A gas spring carries the heavy hatch over each battery bay of an outdoor towing tug. This part holds the spring's lower end on a steel shelf inside the welded frame.

- The spring's eye is 10 mm wide and takes an M8 screw. Its centre lies 125 mm above the shelf.
- The eye sits beside the part, with its middle plane 12 mm from the part's own.
- The spring is rated at 500 N, which is its push with the rod out. It lies almost level with the hatch shut and swings up by as much as 82° as it opens.
- The shut hatch's underside is 19 mm above the eye's centre.
- Rain and spray reach it.
- 80 a year, two for each tug.

The spring pushes hardest on the lug when it lies level, 125 mm above the weld. Its rod is then pressed in, and a gas spring of this size pushes up to 1.4 times its rating there, about 700 N. That is 700 N × 125 mm = 88 N m at the foot.

A flat plate standing in the spring's plane takes this edgeways. I cut it by laser from 10 mm S355, drill it and weld it to the shelf, and it is painted with the frame. The foot is 44 mm wide, so the stress is 87,500 / 3,230 mm³ = 27 MPa. It tapers to 28 mm at the top, where only the screw needs metal around it. The eye's 12 mm offset also bends the plate sideways as the spring stands up, but only by 500 N × 12 mm = 6 N m.

The hole is 8.2 mm, close on the M8 screw, so the eye does not knock. The top ends 13 mm above the hole's centre with 10 mm corner radii. That leaves 6 mm under the shut hatch.

CAD program (build123d, mm):

```python
"""Strut lug. The origin is the centre of the screw's hole, on one face; y points up, and the shelf lies at y = -125."""

from build123d import *

STRUT_FOOT = (1804, 372)
STRUT_LUG_T = 10
STRUT_HOLE = 8.2
CASTOR_H = 235
SHELF_T = 12


def outline(*corners):
    """A closed outline through corners (x, y) or (x, y, radius)."""
    with BuildSketch() as sketch:
        Polygon(*[c[:2] for c in corners], align=None)
        for x, y, radius in [c for c in corners if len(c) == 3]:
            fillet(sketch.vertices().sort_by_distance((x, y, 0))[0], radius)
    return sketch.sketch


def holes(d, *points):
    with Locations(*points):
        Circle(d / 2, mode=Mode.SUBTRACT)


drop = STRUT_FOOT[1] - CASTOR_H - SHELF_T
with BuildPart() as lug:
    with BuildSketch():
        add(outline((-22, -drop), (22, -drop), (14, 13, 10), (-14, 13, 10)))
        holes(STRUT_HOLE, (0, 0))
    extrude(amount=STRUT_LUG_T)

result = lug.part
```
